The base of our folding machine is two tubes lying side by side, each 70 mm wide, and it hangs clear of the floor from a foot arm at each end. Please design the piece that joins base and arm.

Take y = 0 at the seam between the tubes, positive to the rear, and z = 0 on their top. The arm is 50 mm wide, crosses the tubes at right angles and has its underside at z = 75. A hollow stand, 50 mm wide, rests on the arm from y = -27 to 93. Keep 25 mm of the rear tube's top free behind your part, for a gusset; that tube ends at y = 70.

Two lift cylinders stand on the base at y = -50. Together they push it down with 39.2 kN and pull it up with 26.9 kN. Count half for each end. The workshop is unheated and dusty. We need 200 a year.

This piece holds the base to the foot, so its main load is a pull: 39.2 / 2 = 19.6 kN. I saw it from rectangular tube in S355, 70 x 50 x 5 mm, with square ends and 75 mm long to fill the height. It needs no other work before welding, but the base does: at the seam the tubes' rounded edges, 10 mm in radius, leave a groove 20 mm wide and 10 mm deep under both side walls of the post. Fill it there with weld, flush with the tubes' top, before the post is set; otherwise its weld can't close, and damp and dust get inside.

The 50 mm side matches the arm. The 70 mm side runs front to back, from y = -28 to 42. It therefore stands on both base tubes, its front wall comes under the front wall of the stand, and 28 mm of the rear tube stays free for the gusset.

The cylinders act 57 mm in front of the post's middle, so it bends as well. The pull gives 19,600 / 1,035 = 19 MPa and the bending 19,600 x 57 / 18,100 = 62 MPa. The sum of 81 MPa is far below the 355 MPa yield, which leaves a reserve for the welds.

CAD program (CadQuery, mm):

```python
"""Base post. x = y = 0 is its middle, 7 mm behind the seam between the tubes; z = 0 is their top."""

import cadquery as cq

FOOT = 50
ARM_Z = 175
BASE_W = 70
BASE_H = 50
BASE_WALL = 5
BASE_TOP = 75
BASE_POST_H = ARM_Z - FOOT / 2 - BASE_TOP


def prism(w, h, r):
    return (
        cq.Workplane("XY")
        .rect(w, h)
        .extrude(BASE_POST_H)
        .edges("|Z")
        .fillet(r)
    )


outer = prism(BASE_H, BASE_W, 2 * BASE_WALL)
inner = prism(BASE_H - 2 * BASE_WALL, BASE_W - 2 * BASE_WALL, BASE_WALL)

result = outer.cut(inner)
```
